Design the upright spine of a clamp-on leash arm for a grooming table. A post slides in it, and the clamp's parts are welded to it.

Heights are from the tabletop. The post is 30 mm square with 4 mm corners, and 600 mm long. At its highest its lower end is at +381 mm, and at least 100 mm must stay guided. Its top must come down to +540 mm, and plates on its sides reach 43 mm below that top. A 22 mm square jaw enters from the table side with its axis at −98 mm, and is welded to the front wall and to the inside of the back wall. An M8 stud presses on the post's rear corner at +452 mm, through a nut welded outside.

The clamp screw pulls the jaw down with up to 3.3 kN, 63 mm in front of your axis. Expect wet hands and disinfectant. 3,000 a year.

A stock 35 × 2 mm square tube has a 31 mm bore, which leaves the post 1 mm of play for the stud to take up. S235 steel welds to the jaw and nut, and powder coating protects its outside. Powder reaches only a short way into the bore, where water runs down the post, so the welded clamp must be electrocoated first. That coat is about 0.02 mm thick and leaves the post its play. The clamp's hollow shoe has a 4 mm welding vent, which must be plugged for the dip and opened before the oven, or the bath gets in and boils out over the coat.

The tube is 607 mm long, from −123 to +484 mm. The top end keeps 103 mm of post guided at full height, yet lets the post's top sink to +527 mm before its plates land on the tube. The post's lower end is then at −73 mm, 14 mm above the jaw.

The front wall has a milled window, 22.6 mm square with 3 mm corners. The jaw lies on its lower edge, and the weld fills the 0.6 mm of play. The window is the weakest section. It leaves about 1,430 mm³, with its centre 67 mm behind the screw: 3,300 × 67 / 1,430 = 155 MPa, plus 16 MPa of direct pull, against a yield of 235.

A 9 mm hole through one rear corner passes the M8 stud. It is 32 mm below the mouth, so the stud always meets the post.

The model, in CadQuery:

```python
"""Sleeve. Its lower end is z = 0, 123 mm below the tabletop, and the table is on its -X side.

SLEEVE_Z, JAW_Z and HEIGHT_KNOB_Z are heights from the floor; the tabletop is at 800.
"""

import cadquery as cq

SLEEVE = (35, 2, 4)
JAW = (22, 3, 4)
SLEEVE_Z, SLEEVE_L = 677, 607
JAW_Z = 702
TUBE_PLAY, OPENING_R = 0.6, 3  # in the openings that take stock tube; the welds fill it
HEIGHT_KNOB_Z = 1252
HEX = {6: (10, 4, 9, 1, 6.6), 8: (13, 5.3, 12, 1.25, 9)}


def square(tube, length):
    side, wall, r = tube
    bore = side - 2 * wall
    inside = cq.Workplane("XY").rect(bore, bore).extrude(length).edges("|Z").fillet(r - wall)
    return cq.Workplane("XY").rect(side, side).extrude(length).edges("|Z").fillet(r).cut(inside)


def opening(tube, z, depth):
    """The tube lies against one side of it, and all the play is on the other."""
    side = tube[0] + TUBE_PLAY
    return (
        cq.Workplane("YZ", origin=(0, 0, z + TUBE_PLAY / 2))
        .rect(side, side)
        .extrude(depth)
        .edges("|X")
        .fillet(OPENING_R)
    )


SLEEVE_CORNER = cq.Plane((0, 0, HEIGHT_KNOB_Z - SLEEVE_Z), (1, 1, 0), (1, -1, 0))

corner_hole = cq.Workplane(SLEEVE_CORNER).circle(HEX[8][4] / 2).extrude(SLEEVE[0])

sleeve = (
    square(SLEEVE, SLEEVE_L)
    .cut(opening(JAW, JAW_Z - SLEEVE_Z, -SLEEVE[0]))
    .cut(corner_hole)
)

result = sleeve
```
